This is the lower end of a walking robot's leg, between a sheet-metal shank and a rubber toe.

- Datum: the knee axis; x outward, y up, mm.
- The shank is two plates, each 2 mm thick, 24 mm apart inside. They end on a line from (109, −78) to (123, −70).
- M2.5 screws come through both plates at (110.7, −62.9) and (114.3, −70.1). They are undone whenever the leg is serviced.
- The rubber toe is 12 mm wide, with a 6 mm radius round (128, −123). It is glued, and has a rib with a round bead, 5 mm across, at (128, −113); the rib's neck is 3.4 mm wide.
- Load at the toe: 26 N, from any side.
- Hard, dry indoor floors.
- 25 a year.

The foot has to curve, taper from 28 mm to 12 mm in width and hold threads. Printing it in PA12 gives all that without a mould.

A tongue, 24 mm wide and 17 mm long, fills the gap between the plates, so the screws can be tightened without bending them. The plates' ends butt on shoulders as wide as the whole shank, 28 mm, which take the push of each step.

Nylon threads would wear with repeated service, so the two cross holes are 3.5 mm, for heat-set M2.5 inserts from both sides. The tongue is weakest there. With 26 N square to the foot, 55 mm away, the moment is 1.4 N m; on 383 mm³ that is under 4 MPa, small for nylon.

At the tip a keyhole slot takes the toe's rib and bead, so the rubber cannot pull straight off, even if the glue lets go. The side panels, sunk by 0.7 mm, carry no load.

CAD program (CadQuery, mm):

```python
"""Foot. A curved claw; the shank plates butt on its shoulders and are screwed tight to its tongue, which has two inserts a side."""

import math
import cadquery as cq

SHEET = 2
LUG_T = 24
OUTER_ARC = [(48, 14.5), (93, -16), (123, -70)]
INNER_ARC = [(38, -11.5), (74, -37), (109, -78)]
FOOT_AT = (0.885, 0.96)
TONGUE = (17, 10)
FOOT_INSERT_D = 3.5  # heat-set, M2.5
FOOT_ROWS = [((122.5, -88), -70, 17, 23), ((126.5, -103), -80, 15, 17), ((128, -117), -90, 12, 12)]
FOOT_PANEL, FOOT_PANEL_SUNK = [(114.5, -80), (122, -75.5), (129, -93), (131, -107), (124.5, -107), (120.5, -95)], 0.7
TOE = (128, -123)
TOE_KEY_D, TOE_KEY_NECK, TOE_KEY_AT = 5, 3.4, 10


def polar(radius, angle):
    return radius * math.cos(math.radians(angle)), radius * math.sin(math.radians(angle))


def on_shank(along, across=0.5):
    inner, outer = (
        cq.Edge.makeThreePointArc(*(cq.Vector(*p) for p in arc)).positionAt(along) for arc in (INNER_ARC, OUTER_ARC)
    )
    point = inner + (outer - inner) * across
    return point.x, point.y


def section(plane, width, depth, radius=0):
    wire = cq.Workplane("XY").rect(width, depth).val()
    if radius:
        wire = wire.fillet2D(radius, wire.Vertices())
    return wire.moved(cq.Location(plane))


FOOT_HOLES = [on_shank(along) for along in FOOT_AT]

across = cq.Vector(*OUTER_ARC[-1]) - cq.Vector(*INNER_ARC[-1])
ankle = (on_shank(1), math.degrees(math.atan2(across.y, across.x)) - 90, across.Length + 1, LUG_T + 2 * SHEET)
sections = [
    (cq.Plane(cq.Vector(*centre), cq.Vector(0, 0, 1), cq.Vector(*polar(1, heading))), depth, width)
    for centre, heading, depth, width in [ankle, *FOOT_ROWS]
]

core = cq.Solid.makeLoft([section(plane, width - 2 * FOOT_PANEL_SUNK, depth) for plane, depth, width in sections])
outline = cq.Sketch().polygon([*FOOT_PANEL, FOOT_PANEL[0]]).vertices().fillet(2)
below = cq.Workplane("XY", origin=(0, 0, -LUG_T))
panels = below.placeSketch(outline).extrude(2 * LUG_T).cut(cq.Workplane(obj=core))

tongue = cq.Workplane(sections[0][0]).rect(LUG_T, TONGUE[1]).extrude(-TONGUE[0])
inserts = (
    cq.Workplane("XY", origin=(0, 0, -LUG_T)).pushPoints(FOOT_HOLES).circle(FOOT_INSERT_D / 2).extrude(2 * LUG_T)
)
toe_key = (
    cq.Workplane("XY", origin=(TOE[0], TOE[1] + TOE_KEY_AT, -LUG_T))
    .circle(TOE_KEY_D / 2)
    .extrude(2 * LUG_T)
    .moveTo(0, -TOE_KEY_AT / 2)
    .rect(TOE_KEY_NECK, TOE_KEY_AT)
    .extrude(2 * LUG_T)
)

claw = cq.Solid.makeLoft([section(plane, width, depth, 2) for plane, depth, width in sections])
foot = cq.Workplane(obj=claw).cut(panels).union(tongue).cut(inserts).cut(toe_key)

result = foot
```
